This piece joins the shoulder of a palm harvester's saw arm to the joint that lets the arm roll about its own length. Ten a year, for outdoor use.

Datum: the shoulder axis (y), x along the arm, z up.

- **Shoulder:** 10 mm pin in flanged bushes, 12 mm outside, between posts 29.4 mm apart. Bush flanges and washers take 2 mm a side.
- **Shoulder worm wheel:** centred on that axis, 15.8 mm wide, 35.1 mm in tip radius, driven through two 5 mm pins at x = 22, z = ±6.5.
- **Roll shaft:** 12 mm, on the x axis, in two sintered bushes 15 × 20 mm that need oil. It goes in from the shoulder end, and its head, 14.6 mm across, lies behind the bushes from x = 39 to 42.4. The next wheel's hub starts at x = 86.
- **Roll drive:** M3 threads in the underside at x = 60 and 75, y = ±8.5, and in the +y side at x = 67.5 and 81.5, z = -9.5.

Peak shoulder torque is 19 N m; with the saw caught at full stretch, 608 mm out, the roll shaft brings 17 N m of bending to the middle of its bushes.

The 25.4 mm left between the posts suits 25 mm square bar, so I saw a length of 6061-T6 and mill the rest. Its flat sides also take both roll drive brackets.

**Fork:** a slot 16 mm wide runs to x = 41, which clears the wheel's teeth by 6 mm in the middle and by 1 mm at its rounded corners. Each cheek keeps 4.5 mm. At the drive pins' holes the two together resist the 19 N m with 618 mm³, or 31 MPa. The end is rounded about the shoulder axis.

**Roll bearing:** one 15 mm bore, made from the fork side, takes both bushes end to end from x = 42.5 to 82.5. They stop on a lip, 3 mm thick at the bore's wall, with a 12.5 mm opening. With bush centres 20 mm apart, 17 N m makes 850 N on each, or 3 MPa on the bore. A tapped M4 hole at x = 62.5 lets oil in where the bushes meet.

The bar ends at x = 85.5, just short of the wheel's hub. The M3 threads are blind and stay out of the bore.

The model, in CadQuery:

```python
"""Arm root. A fork round the shoulder wheel, bored from the fork for the roll shaft's bushes, which stop on a lip."""

import cadquery as cq

PITCH = {3: 0.5, 4: 0.7, 5: 0.8, 6: 1.0, 8: 1.25, 10: 1.5}  # ISO 261 coarse threads
BUSH_OD = 12
TUBE = 25
ROOT_L, ROOT_SLOT, ROOT_SLOT_W, ROOT_SLOT_R, DRIVE_PIN, DRIVE_PINS = 85.5, 41, 16, 5.5, 5, ((22, -6.5), (22, 6.5))
ROLL_BUSH_OD = 15
ROLL_BUSH_L = 20
ROLL_BUSH_X = (42.5, 62.5)
ROLL_LIP_D = 12.5
OIL_X = 62.5
ROLL_MOUNT_SCREWS = [(x, y) for x in (60, 75) for y in (-8.5, 8.5)]
ROLL_STEADY_SCREWS = ((67.5, -9.5), (81.5, -9.5))


def hole(d, depth):
    """A blind hole up from the origin, which ends in the drill's point."""
    return (
        cq.Workplane("XZ")
        .polyline([(0, 0), (d / 2, 0), (d / 2, depth), (0, depth + 0.3 * d)])
        .close()
        .revolve(360, (0, 0), (0, 1))
    )


def blind_thread(d, depth):
    thread = cq.Workplane("XY").circle(d / 2).extrude(depth)
    return thread.union(hole(d - PITCH[d], depth + 2 * PITCH[d]))


slot = cq.Workplane("XY").box(2 * ROOT_SLOT, ROOT_SLOT_W, 2 * TUBE).edges("|Z").fillet(ROOT_SLOT_R)
cross_holes = (
    cq.Workplane("XZ")
    .circle(BUSH_OD / 2)
    .pushPoints(DRIVE_PINS)
    .circle(DRIVE_PIN / 2)
    .extrude(TUBE, both=True)
) if False else None
bush_hole = cq.Workplane("XZ").circle(BUSH_OD / 2).extrude(TUBE, both=True)
pin_holes = cq.Workplane("XZ").pushPoints(DRIVE_PINS).circle(DRIVE_PIN / 2).extrude(TUBE, both=True)
roll_bore = hole(ROLL_BUSH_OD, ROLL_BUSH_X[1] + ROLL_BUSH_L).rotate((0, 0, 0), (0, 1, 0), 90)
lip_bore = cq.Workplane("YZ", origin=(ROOT_L - ROLL_BUSH_L, 0, 0)).circle(ROLL_LIP_D / 2).extrude(ROLL_BUSH_L)
oil_hole = cq.Workplane("XY").center(OIL_X, 0).circle(2).extrude(TUBE / 2)

screw = blind_thread(3, 7).val()
steady_screws = (
    cq.Workplane("XZ", origin=(0, TUBE / 2, 0))
    .pushPoints(ROLL_STEADY_SCREWS)
    .eachpoint(lambda loc: screw.moved(loc), True)
)
mount_screws = (
    cq.Workplane("XY", origin=(0, 0, -TUBE / 2))
    .pushPoints(ROLL_MOUNT_SCREWS)
    .eachpoint(lambda loc: screw.moved(loc), True)
)

result = (
    cq.Workplane("XZ")
    .moveTo(0, -TUBE / 2)
    .lineTo(ROOT_L, -TUBE / 2)
    .lineTo(ROOT_L, TUBE / 2)
    .lineTo(0, TUBE / 2)
    .threePointArc((-TUBE / 2, 0), (0, -TUBE / 2))
    .close()
    .extrude(TUBE / 2, both=True)
    .cut(slot)
    .cut(bush_hole)
    .cut(pin_holes)
    .cut(roll_bore)
    .cut(lip_bore)
    .cut(oil_hole)
    .cut(steady_screws)
    .cut(mount_screws)
)
```
